- 8,000 a year; four meet at 90 degrees round the hub centre of a quadcopter, and any one must fit any corner.
- Job: carry a motor and propeller, 100 g together, with their axis 210 mm from the hub centre.
- The root lies between two flat plates, held by M3 screws on the arm's centre line at 21.6 and 33.6 mm. An M2 board screw passes at 14.1 mm.
- An 8.5 mm hole at the hub centre stays open.
- The motor base takes M3 screws on circles from 18 to 22.6 mm, and its shaft end needs an 8 mm hole.
- Thrust is 37 N, square to the plates. The motor may rise 5 mm at most.
- Hover excites the arm at 83 Hz.
- A broken arm must draw out lengthwise with the plates in place.
- Mass: 45 g at most.
- Motor leads are taped along it.

Stiffness for little mass decides this piece. It is routed from 7 mm carbon-epoxy sheet with fibres along its length, 16 mm wide at the root and tapering towards 14 mm.

At the outer screw, 37 N × 176.4 mm gives 6,530 / (12.9 × 7² / 6) = 62 MPa. The pad rises about 3.2 mm at 50 GPa; 6 mm sheet would reach the 5 mm limit. With its motor the arm rings near 52 Hz, below hover. At about 25 cm³ it weighs 39 g; aluminium would weigh 70 g.

The 90-degree nose butts against both neighbours, with a tongue on one flank and a matching groove in the other. Their sides slope 40 degrees from the flank. Being under 45, they let the arm slide out lengthwise.

The 31 mm motor pad has four 3.2 mm slots that cover the whole range of screw circles. One face is chamfered 0.4 mm and the other edges are tumbled, to spare the leads.

CAD program (FreeCAD, mm):

```python
"""Arm."""

import math
import FreeCAD as App
import Part
from FreeCAD import Vector

ARM_T = 7
EDGE_BREAK = 0.4  # round the face that takes the screws; tumbling rounds the other edges, to spare the motor leads
LEAD_IN = 0.3  # at the mouths of the M3 root screw holes
INSIDE_R = 2  # smallest inside corner of an outline
M3_CLEAR = 3.2
M3_CLOSE = 3.1  # for the eight screws of the hub
M2_CLEAR = 2.2
STACK_SQUARE = 30.5  # standard 30.5 x 30.5 M3 flight-controller stack
MINI_SQUARE = 20  # standard 20 x 20 M2 board
HUB_SQUARE = 47.5  # the outer screws of the four arms stand at its corners
CENTRE_HOLE = 8.5
WHEELBASE = 420
REACH = WHEELBASE / 2
ROOT_W = 16
ROOT_L = 40  # the arm tapers from here
NECK_W = 14
NECK_R = 7
ROOT_GAP = 0.05  # between the noses of neighbouring arms, taken up as they are pushed home
FLARE_R = 9  # the root widens between the two plates
KEY_H, KEY_ANGLE = 2.8, 40  # a tongue on one flank, its groove in the other; under 45 degrees, so that an arm draws out lengthwise
MOTOR_PAD_D = 31
SHAFT_HOLE = 8
MOTOR_PCD = (18, 22.6)  # M3 motor bases: the standard 19 mm cross and the 16 mm square
MOTOR_SLOT_ANGLE = 45
MOTOR_SLOT_AT = sum(MOTOR_PCD) / 4
MOTOR_SLOT_L = (MOTOR_PCD[1] - MOTOR_PCD[0]) / 2 + M3_CLEAR


def polar(length, angle):
    return Vector(length * math.cos(math.radians(angle)), length * math.sin(math.radians(angle)), 0)


ARM_SCREW_POINTS = [Vector(side / math.sqrt(2), 0, 0) for side in (STACK_SQUARE, HUB_SQUARE)]
ARM_MINI_POINT = Vector(MINI_SQUARE / math.sqrt(2), 0, 0)
NOSE = Vector(ROOT_GAP / math.sqrt(2), 0, 0)


def nose_flank(angle):
    """The corners of one flank of an arm's nose, outward. Its key points anticlockwise, so each flank fits the next arm's other one."""
    start = math.sqrt((CENTRE_HOLE / 2) ** 2 - (ROOT_GAP / 2) ** 2) - ROOT_GAP / 2  # at the rim of the centre hole
    length = (ROOT_W / 2 + FLARE_R) * math.sqrt(2) - FLARE_R
    middle, half = (CENTRE_HOLE / 2 + length) / 2, KEY_H / math.tan(math.radians(KEY_ANGLE))
    return [NOSE + polar(along, angle) + polar(out, angle + 90) for along, out in ((start, 0), (middle - half, 0), (middle, KEY_H), (middle + half, 0), (length, 0))]


def arm_side(flank_end):
    """One side of the arm, from the end of its flank to the motor pad."""
    flare_end = NOSE + Vector(ROOT_W / 2 + FLARE_R, ROOT_W / 2, 0)
    flare_middle = flare_end + Vector(0, FLARE_R, 0) + polar(FLARE_R, 247.5)
    root_end = Vector(ROOT_L, ROOT_W / 2, 0)

    # the neck fillet touches the tapered side and the round pad
    pad = Vector(REACH, 0, 0)
    along = (Vector(REACH, NECK_W / 2, 0) - root_end).normalize()
    out = Vector(-along.y, along.x, 0)
    height = NECK_W / 2 * out.y + NECK_R
    spacing = MOTOR_PAD_D / 2 + NECK_R
    centre = pad + out * height - along * math.sqrt(spacing ** 2 - height ** 2)
    neck_start = centre - out * NECK_R
    neck_end = pad + (centre - pad) * (MOTOR_PAD_D / 2 / spacing)
    neck_middle = centre + ((neck_start - centre) + (neck_end - centre)).normalize() * NECK_R

    side = Part.Wire([
        Part.Arc(flank_end, flare_middle, flare_end).toShape(),
        Part.LineSegment(flare_end, root_end).toShape(),
        Part.LineSegment(root_end, neck_start).toShape(),
        Part.Arc(neck_start, neck_middle, neck_end).toShape(),
    ])
    return side, neck_end


def arm_blank():
    """A flared 90-degree nose that is keyed into both neighbours, a gently tapered beam and a round motor pad."""
    tongue, groove = nose_flank(45), nose_flank(-45)
    side, pad_start = arm_side(tongue[-1])
    other_side = side.mirror(Vector(0, 0, 0), Vector(0, 1, 0))
    edges = Part.makePolygon(tongue[::-1]).Edges
    edges.append(Part.Arc(tongue[0], Vector(CENTRE_HOLE / 2, 0, 0), groove[0]).toShape())  # the nose clears the centre hole
    edges += Part.makePolygon(groove).Edges
    edges += other_side.Edges
    edges.append(Part.Arc(Vector(pad_start.x, -pad_start.y, 0), Vector(REACH + MOTOR_PAD_D / 2, 0, 0), pad_start).toShape())
    edges += side.Edges[::-1]
    blank = Part.Face(Part.Wire(edges)).extrude(Vector(0, 0, ARM_T))

    corners = [corner + Vector(0, 0, ARM_T / 2) for corner in tongue[1:-1] + groove[1:-1]]
    key_edges = [e for e in blank.Edges if any((e.CenterOfMass - corner).Length < 0.01 for corner in corners)]
    return blank.makeFillet(INSIDE_R, key_edges)


def motor_slot(angle):
    """A slot through the motor pad, along its radius."""
    r, half = M3_CLEAR / 2, (MOTOR_SLOT_L - M3_CLEAR) / 2
    x1, x2 = MOTOR_SLOT_AT - half, MOTOR_SLOT_AT + half
    outline = Part.Wire([
        Part.LineSegment(Vector(x1, -r, 0), Vector(x2, -r, 0)).toShape(),
        Part.Arc(Vector(x2, -r, 0), Vector(x2 + r, 0, 0), Vector(x2, r, 0)).toShape(),
        Part.LineSegment(Vector(x2, r, 0), Vector(x1, r, 0)).toShape(),
        Part.Arc(Vector(x1, r, 0), Vector(x1 - r, 0, 0), Vector(x1, -r, 0)).toShape(),
    ])
    slot = Part.Face(outline).extrude(Vector(0, 0, ARM_T))
    slot.Placement = App.Placement(Vector(REACH, 0, 0), App.Rotation(Vector(0, 0, 1), angle))
    return slot


arm = arm_blank()
arm = arm.makeChamfer(EDGE_BREAK, [e for e in arm.Edges if e.CenterOfMass.z > ARM_T - 0.01])

holes = []
for point in ARM_SCREW_POINTS:
    holes.append(Part.makeCylinder(M3_CLOSE / 2, ARM_T, point))
    holes.append(Part.makeCone(M3_CLOSE / 2, M3_CLOSE / 2 + LEAD_IN, LEAD_IN, point + Vector(0, 0, ARM_T - LEAD_IN)))
holes.append(Part.makeCylinder(M2_CLEAR / 2, ARM_T, ARM_MINI_POINT))
holes.append(Part.makeCylinder(SHAFT_HOLE / 2, ARM_T, Vector(REACH, 0, 0)))
for i in range(4):
    holes.append(motor_slot(MOTOR_SLOT_ANGLE + i * 90))

result = arm.cut(holes)
Part.show(result)
```
